Crews lift this cover off for every battery change, by hand. It closes the drone's nose and sides between deck and spine and slides on from the front.

x is forward from the aircraft's middle, z up from the ground. The battery fills x 129 to 309, 76 mm wide, z 119.5 to 184.5. The deck's top is at z 136; behind x 150 it is wide, and arms leave it at 45° with their tops at z 132. Ahead of x 150 it is 146 mm wide or less, and its underside is at z 113. A tongue at x 323 to 346, z 135, takes a catch inside the cover's nose. The spine's underside is at z 279, its sides 101.8 mm apart outside. Ahead of x 410 the nose motor, 55 mm across, hangs down to z 275.5 over the cover's way. Thumb screws, M4, hold the cover at x −60, z 159, through rubber grommets for an 8 mm hole; the cover's inside should be about 55 mm off the centreline there.

20 m/s, full sun, 60 a year, cheap tooling.

A large, thin, curved cover at 60 a year suits vacuum forming: one simple tool, against a costly one for injection moulding. ASA stands the sun. The wall is 1 mm on average, light enough for one hand. The tool is about 170 mm deep and only 113 mm wide at the rear, so the sheet stretches from about 0.08 to 0.23 m², nearly three times its area. Start from 3 mm sheet and push it in with a plug; the upper corners still come out thinner than drawn, so measure the wall there and at the grommet holes on the first part.

The sides lean inward toward the top all the way, so the part leaves its hollow tool downward. The spine closes the top and the side plates the back, so both ends stay open, and the cover can slide on from the front.

The router trims the edges. Ahead of x 150 the rim reaches down to z 115 and hides most of the deck's edge. Behind that it steps up to z 138, clear of the deck and the arms. The upper edge stops at z 279, level with the spine. That is 3.5 mm too high to pass straight under the nose motor: with the propeller turned level, the cover comes in 7 mm low, rises once its upper edge is behind the motor, and then slides home. The nose slopes back from the rim and just clears the battery's front corners. At the rim the cover is about 193 mm wide, and it narrows to the spine at the rear. Two 8.2 mm holes take the grommets.

The part in build123d (millimetres):

```python
"""Canopy."""

import functools
import math
from build123d import *

PLATE = 1.52
DECK_Z = 113
DECK_FLOOR = DECK_Z + PLATE
KNOB_AT = (-60, 159)
CANOPY_NET = [(111, 355, 42, 97, 150, 56.6), (205, 353, 44, 91, 125, 54.9), (263, 224, 42, 67, 70, 53.9), (285, 106, 34, 54.5, 20, 53.5)]
CANOPY_T, CANOPY_RIM, CANOPY_TOP, CANOPY_FLARE, CANOPY_BACK = 1, DECK_FLOOR + 0.5, 279, -48, -160
CANOPY_TRIM = [(150, CANOPY_RIM), (147, 138, 7), (-74.5, 138), (-74.5, 227, 80), (-140, 275.5), (-138, CANOPY_TOP)]
GROMMETS = {8: (1, 4.2, 10.5, 1.8), 18: (1.5, 14, 23, 2), 20: (1.5, 15, 25, 2)}  # hole: panel, bore, flange diameter, flange thickness
CANOPY_GROMMET, FLOOR_GROMMET, DECK_GROMMET = GROMMETS
GROMMET_PLAY = 0.2
CUT = Mode.SUBTRACT


def outline(corners):
    """A face through corners (x, y) or (x, y, radius)."""
    ends = []
    for before, corner, after in zip([corners[-1], *corners], corners, [*corners[1:], corners[0]]):
        here = Vector(*corner[:2])
        back, on = (Vector(*before[:2]) - here).normalized(), (Vector(*after[:2]) - here).normalized()
        half, radius = math.radians(back.get_angle(on)) / 2, corner[2] if len(corner) > 2 else 0
        reach = radius / math.tan(half)
        ends.append((here + back * reach, here + (back + on).normalized() * (radius / math.sin(half) - radius), here + on * reach, radius))
    edges = []
    for (start, middle, end, radius), following in zip(ends, [*ends[1:], ends[0]]):
        edges += [Edge.make_three_point_arc(start, middle, end)] if radius else []
        edges.append(Edge.make_line(end, following[0]))
    face = Face(Wire(edges))
    return face if face.normal_at().Z > 0 else -face


def bezier(points, t):
    n = len(points) - 1
    return [sum(math.comb(n, k) * t**k * (1 - t) ** (n - k) * p[i] for k, p in enumerate(points)) for i in range(len(points[0]))]


def canopy_point(u, t):
    """t rises from rim to top; u runs aft: 0 to 1 the crown, to 2 the cheek, to 3 the waist, to 4 the flat side."""
    z, nose, crown, half, wide, rear = bezier(CANOPY_NET, t)
    run, cheek, waist = nose - wide, half - crown, wide - CANOPY_FLARE
    shoulder = (nose - 0.1 * run, 1.05 * crown)
    curves = [[(nose, 0), (nose, 0.5 * crown), (nose - 0.03 * run, 0.85 * crown), shoulder],
              [shoulder, (shoulder[0] - run * cheek / 250, shoulder[1] + 0.57 * cheek), (wide + 0.42 * run, half), (wide, half)],
              [(wide, half), (wide - 0.85 * waist, half), (CANOPY_FLARE + 0.12 * waist, rear), (CANOPY_FLARE, rear)],
              [(CANOPY_FLARE, rear), (CANOPY_BACK, rear)]]
    k = min(int(u), 3)
    return Vector(*bezier(curves[k], u - k), z)


def waterline(t, inset):
    points = []
    for u in (0, 0.3, 0.6, 0.9, 1.1, 1.3, 1.5, 1.7, 1.9, 2.1, 2.3, 2.5, 2.7, 2.85, 3, 3.08, 3.2, 3.5, 4):
        point = canopy_point(u, t)
        out = (canopy_point(u + 1e-4, t) - point).cross(canopy_point(u, t + 1e-4) - point).normalized()
        points.append(point - Vector(out.X, out.Y if u else 0, 0) * inset / (out.X**2 + out.Y**2))
    edge = Edge.make_spline([*(Vector(p.X, -p.Y, p.Z) for p in points[:0:-1]), *points], parameters=CANOPY_KNOTS)
    return Face(Wire([edge, Edge.make_line(edge @ 1, edge @ 0)]))


CANOPY_STEPS = [0, 18, 36, 52, 67, 88, 113, 143, 176, 220, 275, 313, 338, 352, 364, 373, 386, 420, 476]
CANOPY_KNOTS = [*(-s for s in CANOPY_STEPS[:0:-1]), *CANOPY_STEPS]


@functools.cache
def canopy_hull(inset):
    with BuildPart() as part:
        loft([waterline(k / 8, inset) for k in range(9)])
    return part.part


def canopy_side():
    return outline([(400, CANOPY_RIM), *CANOPY_TRIM, (400, CANOPY_TOP)])


with BuildPart() as part:
    add(canopy_hull(0))
    add(canopy_hull(CANOPY_T), mode=CUT)
    with BuildSketch(Plane.XZ):
        add(canopy_side())
        with Locations(KNOB_AT):
            Circle((CANOPY_GROMMET + GROMMET_PLAY) / 2, mode=CUT)
    extrude(amount=120, both=True, mode=Mode.INTERSECT)

result = part.part
```
